Second shaft of a micro servo's reduction train: a free-running gear that takes the motor's speed down twice. Heights are from the deck.

- Runs on a fixed 0.80 mm steel pin that ends at 1.95 mm. A support pad round the pin is at 0.10.
- Driven by a nylon pinion: 10 teeth, module 0.14, 22.5°, tips 1.76 mm, at 3.22 mm centres. Its teeth are free from 1.0 to 2.4. Reduction 3.6:1.
- Drives a nylon wheel: 32 teeth, module 0.2, 20°, tips 6.6 mm, at 4.1 mm centres, standing from 0.15 to 0.95. Reduction 32:9.
- Another wheel passes overhead at 2.40.
- A fixed post in the top cover, over the pin, ends at 2.20 and keeps the gear down.
- Centres vary by ±0.055 mm.
- 9,500 rpm in use; 1.2 N on the slower mesh at stall.
- 300,000 a year, greased once for life.

The two reductions fix 36 teeth on the wheel and nine on the pinion. The mate for the pinion lies low and the driver's teeth high, so this gear runs with its pinion downward. It is 1.9 mm tall, from 0.15 to 2.05, which leaves 0.05 over the pad, 0.15 under the cover's post and 0.35 under the wheel overhead.

Both mates are nylon, so I mould this one in acetal: unlike resins rub with less wear, and this is a fast shaft. At 1.2 N the teeth don't need a filler.

The wheel is 0.85 mm wide and starts 0.25 above the lower mate. The bore is 0.84 mm for 0.04 of play, and leaves 0.27 mm under the pinion's roots. Backlash is 0.07 mm in both meshes and tip clearance at least 0.09, more than the centres can close.

A dimple 0.1 mm deep in the wheel's flat face takes the gate, so its mark stays below the surface.

The part in build123d (millimetres):

```python
"""First gear."""

import math
from collections import namedtuple
from build123d import *

RUN_PLAY = 0.04
END_PLAY = 0.05
OUTPUT_X, MAIN_CENTRES = -5.4, 4.4
FIRST_CENTRES, MOTOR_CENTRES = 4.1, 3.22  # gear 1 to the centre pin, and to the motor
OUTPUT_AT, CENTRE_AT, MOTOR_AT = (OUTPUT_X, 0), (OUTPUT_X + MAIN_CENTRES, 0), (5.95, -0.5)
TIP_CLEARANCE = 0.09  # with the backlash, it keeps each mesh free at the closest centres and with damp nylon
ROOT_ROUND = 0.5  # in modules; the round root of a wheel reaches so high
Mesh = namedtuple("Mesh", "module pressure_angle pinion wheel pinion_tip wheel_tip centres shift backlash relief", defaults=[0])
MESHES = [
    Mesh(0.14, 22.5, 10, 36, 1.76, 5.16, MOTOR_CENTRES, 0.55, 0.07),
    Mesh(0.2, 20, 9, 32, 2.3, 6.6, FIRST_CENTRES, 0.4, 0.07, relief=0.02),
    Mesh(0.2, 20, 10, 34, 2.5, 6.95, MAIN_CENTRES, 0.35, 0.08, relief=0.03),
    Mesh(0.24, 25, 9, 27, 2.83, 6.85, MAIN_CENTRES, 0.7, 0.08),
    Mesh(0.3, 25, 8, 21, 3.15, 6.75, MAIN_CENTRES, 0.4, 0.08, relief=0.01),
]
THRUST_H = 0.1
LOWEST = THRUST_H + END_PLAY
GEAR1_FACES = (1.2, 2.05)
GEAR4_ANGLE = 165
DIMPLE_D, DIMPLE_H, DIMPLE_RADIUS, DIMPLE_ANGLE = 0.9, 0.1, 1.35, -77  # round gear 1's gate; the angle is from the case's +x
FIRST_PIN_D = 0.8
UP = (Align.CENTER, Align.CENTER, Align.MIN)


def polar(radius, degrees, centre=(0, 0)):
    return (centre[0] + radius * math.cos(math.radians(degrees)), centre[1] + radius * math.sin(math.radians(degrees)))


def bearing(a, b):
    return math.degrees(math.atan2(b[1] - a[1], b[0] - a[0]))


def first_gear_place():
    """Gear 1 stands behind the line from the centre pin to the motor, at its centre distance from both."""
    span = math.dist(CENTRE_AT, MOTOR_AT)
    swing = math.acos((FIRST_CENTRES**2 + span**2 - MOTOR_CENTRES**2) / (2 * FIRST_CENTRES * span))
    return polar(FIRST_CENTRES, bearing(CENTRE_AT, MOTOR_AT) + math.degrees(swing), CENTRE_AT)


FIRST_AT = first_gear_place()
AXES = [MOTOR_AT, FIRST_AT, CENTRE_AT, OUTPUT_AT, CENTRE_AT, OUTPUT_AT]  # in the order of the power


def meshed(angle, teeth, at, mate_teeth, mate_at):
    """The angle at which the mate offers a gap to this gear's teeth."""
    line = bearing(at, mate_at)
    return line + 180 + 180 / mate_teeth - (angle - line) * teeth / mate_teeth


def train_angles():
    angles = {4: GEAR4_ANGLE, 5: meshed(GEAR4_ANGLE, MESHES[4].pinion, AXES[4], MESHES[4].wheel, AXES[5])}
    for k in (3, 2, 1, 0):
        angles[k] = meshed(angles[k + 1], MESHES[k].wheel, AXES[k + 1], MESHES[k].pinion, AXES[k]) % 360
    return angles


ANGLES = train_angles()


def involute(angle):
    return math.tan(angle) - angle


def toothed(mesh, teeth, shift, tip_d, root_d, root_round=0):
    """Outline of an involute spur gear with a tooth on +x and fully round roots."""
    module, backlash, alpha, pitch = mesh.module, mesh.backlash, math.radians(mesh.pressure_angle), 360 / teeth
    base, root, tip = module * teeth / 2 * math.cos(alpha), root_d / 2, tip_d / 2
    at_base = (math.pi / 2 + 2 * shift * math.tan(alpha) - backlash / 2 / module) / teeth + involute(alpha)
    start = max(base, root + root_round * module)
    flank = [(r, math.degrees(at_base - involute(math.acos(base / r)))) for r in (start + (tip - start) * (k / 4) ** 1.5 for k in range(5))]
    foot, land = flank[0][1], flank[-1][1]
    with BuildSketch(mode=Mode.PRIVATE) as outline:
        with BuildLine():
            for middle in (k * pitch for k in range(teeth)):
                for side in (-1, 1):
                    Spline([polar(r, middle + side * half) for r, half in flank])
                ThreePointArc(polar(tip, middle - land), polar(tip, middle), polar(tip, middle + land))
                ThreePointArc(polar(start, middle + foot), polar(root, middle + pitch / 2), polar(start, middle + pitch - foot))
        make_face()
    return outline.sketch


def root_against(mesh, mate_tip):
    return 2 * (mesh.centres - TIP_CLEARANCE) - mate_tip


def pinion_outline(mesh):
    return toothed(mesh, mesh.pinion, mesh.shift, mesh.pinion_tip, root_against(mesh, mesh.wheel_tip) - 2 * mesh.relief)


def wheel_outline(mesh):
    """The wheel takes the profile shift that closes the centre distance."""
    alpha, teeth = math.radians(mesh.pressure_angle), mesh.pinion + mesh.wheel
    working = math.acos(mesh.module * teeth / 2 * math.cos(alpha) / mesh.centres)
    shift = (involute(working) - involute(alpha)) * teeth / 2 / math.tan(alpha) - mesh.shift
    return toothed(mesh, mesh.wheel, shift, mesh.wheel_tip, root_against(mesh, mesh.pinion_tip), ROOT_ROUND)


def compound_gear(stage, faces, height, bore):
    """Adds wheel and pinion in one piece to the part that is being built, from the wheel's flat face up."""
    extrude(wheel_outline(MESHES[stage - 1]), faces[1] - faces[0], dir=(0, 0, 1))
    extrude(pinion_outline(MESHES[stage]), height, dir=(0, 0, 1))
    Hole(bore / 2)


DIMPLE_AT = polar(DIMPLE_RADIUS, ANGLES[1] - DIMPLE_ANGLE)  # on gear 1, which is fitted upside down

with BuildPart() as gear:
    compound_gear(1, GEAR1_FACES, GEAR1_FACES[1] - LOWEST, FIRST_PIN_D + RUN_PLAY)
    with Locations(DIMPLE_AT):
        Cone(DIMPLE_D / 2, DIMPLE_D / 2 - DIMPLE_H, DIMPLE_H, align=UP, mode=Mode.SUBTRACT)

result = gear.part
```
